Six tubes of paper cups stand on a turret that a small gear motor turns in steps. The hub joins turret and motor.

Heights are from the top of a fixed plastic bearing disc, 74 mm across, on which the hub runs.
- Motor shaft: 6 mm with a flat, reaching up to 15 mm. Torque 2 N m, peak 2.5.
- The turret's lower disc is acrylic, 5 mm thick and 260 across. It has a centre hole of 20.3 and three holes of 4.5 on a 20 mm radius, and is screwed down from above with M4 x 10.
- The loaded turret weighs about 1.7 kg. Staff lean on its rim while filling, and the motor's shaft should be spared.
- Dry, indoors, 5 rpm at most.
- One for each machine, 1,200 a year.

The motor's shaft should carry torque and no tilt, so the hub has a wide flange that runs on the bearing disc. The cups stand on the sheet below and only slide round in their tubes, so of the 1.7 kg just the turret's own 1.3 kg presses on the hub. At 70 mm across, those 13 N keep it flat until someone presses the rim with 13 x 35 / 95 = 5 N. Beyond that the shaft begins to help. So the hub alone doesn't spare it: a hand that leans on the rim with 50 N leaves the shaft (50 x 95 - 13 x 35) / 1000 = 4.3 N m of tilt. The cup tubes hang below the disc and leave no room for a flange wide enough. The designer of the stand below is therefore asked for six evenly spaced plastic pads under the disc's rim, 125 to 130 mm from the axis and so outside the tubes. They are 10 mm wide, and one sits 15 degrees round from the middle of the hole that the cups drop through, so that all six miss that hole and the nut of the index switch. Their tops are shimmed to 4.9 mm, 0.1 mm under the disc: the hub then tilts by only 15 x 0.1 / 75 = 0.02 mm over the shaft's length before they hold it, about the shaft's play in a reamed bore. Even midway between two pads the turret then stays down up to 13 x 110 / 20 = 72 N.

It is a round part, turned from 6061, reamed to 6 mm and anodised, which gives a hard face to run on plastic.

The flange is 5 mm thick, enough for three M4 threads on the 20 mm radius. They go through to the running face, and the 10 mm screws would end level with it, so with slightly thin acrylic they would scrape the bearing disc. So the turret's designer is asked to fit M4 x 8, which leaves 3 mm in the thread. A 20 mm boss centres the acrylic disc with 0.15 mm of play all round and rises to 19 mm, so the bore uses all 15 mm of shaft.

An M4 set screw at 11 mm bears on the shaft's flat. Its hole starts 1 mm below the disc's top, so it is tightened before the turret goes on.

The hub suits the six pads and the M4 x 8 screws without a change of its own. Both are still to come from those two designers, and no hub is made before the pads are settled: without them the shaft isn't spared.

CAD program (CadQuery, mm):

```python
"""Turret hub."""

import math
import cadquery as cq


def ring(radius, count, start=0):
    """Points evenly spaced on a circle."""
    turns = [math.radians(start + k * 360 / count) for k in range(count)]
    return [(radius * math.cos(a), radius * math.sin(a)) for a in turns]


HUB_D = 70
HUB_T = 5
HUB_BOSS = 20
HUB_L = 19
HUB_HOLES = ring(20, 3, 60)
HUB_SCREW_Z = 11
GEAR_MOTOR_SHAFT = (6, 20)


def solid_profile(skin):
    return [(0, skin[0][1]), *skin, (0, skin[-1][1])]


TURRET_HUB = [(HUB_D / 2, 0), (HUB_D / 2, HUB_T), (HUB_BOSS / 2, HUB_T), (HUB_BOSS / 2, HUB_L - 1), (HUB_BOSS / 2 - 1, HUB_L)]

hub = (
    cq.Workplane("XZ")
    .polyline(solid_profile(TURRET_HUB))
    .close()
    .revolve(360, (0, 0, 0), (0, 1, 0))
    .copyWorkplane(cq.Workplane("XY", origin=(0, 0, HUB_L)))
    .pushPoints([(0, 0)])
    .hole(GEAR_MOTOR_SHAFT[0], HUB_L)
    .copyWorkplane(cq.Workplane("XY", origin=(0, 0, HUB_T)))
    .pushPoints(HUB_HOLES)
    .hole(4, HUB_T)
    .copyWorkplane(cq.Workplane("YZ", origin=(HUB_BOSS / 2, 0, HUB_SCREW_Z)))
    .pushPoints([(0, 0)])
    .hole(4, HUB_BOSS / 2)
)

result = hub
```
